When empty pruning shears snap shut, metal shoulders of the two handles would knock together at every stroke. A small buffer must soften that.

- It sits on a flat seat of one handle, in a drilled hole 3.2 mm across and 4 mm deep. The drill's point runs about 1 mm deeper.
- The seat offers room for a buffer 7 mm wide.
- The other handle's face is 2.6 mm from the seat when the jaws are shut, and 1.6 mm away when the metal shoulders meet. The buffer should touch at the first distance and yield over the rest.
- It must push in by hand, without glue, and stay in through 200,000 strokes in wet and dirt.
- 100,000 a year, at the lowest cost.

The buffer has to give 1 mm in a height of 2.6 mm, which asks for a soft rubber-like material. I mould it in TPE as one turned shape, a head on a stem.

The head is 5 mm across and 2.6 mm high, so it just touches when the jaws are shut. Its rim is rounded by 1.2 mm, which makes the first contact smaller and softer than the full compression.

The stem is 3.5 mm thick in a 3.2 mm hole, and that squeeze holds it without glue. At 3.5 mm long the free stem is 0.5 mm shorter than the hole's straight part. Squeezed to 3.2 mm it keeps its volume and grows to about 4.1 mm, so its narrowed end reaches into the drill's point. The hole holds 35 mm³ with that point and the stem fills 32 mm³, so the head still seats, with little to spare. A taper at the stem's end helps it into the smaller hole.

The part in CadQuery (millimetres):

```python
"""Bumper."""

import cadquery as cq

BUMPER_D, BUMPER_H = 5, 2.6  # touches when the jaws are shut, and gives 1 mm before the shoulders meet
STEM_D = 3.5
STEM_L = 3.5

head, stem = BUMPER_D / 2, STEM_D / 2
bumper = (
    cq.Workplane("XY")
    .moveTo(0, -STEM_L)
    .lineTo(stem - 0.4, -STEM_L)
    .lineTo(stem, 0.7 - STEM_L)
    .lineTo(stem, 0)
    .lineTo(head, 0)
    .lineTo(head, BUMPER_H - 1.2)
    .tangentArcPoint((head - 1.2, BUMPER_H), relative=False)
    .lineTo(0, BUMPER_H)
    .close()
    .revolve(360, (0, 0, 0), (0, 1, 0))
)

result = bumper
```
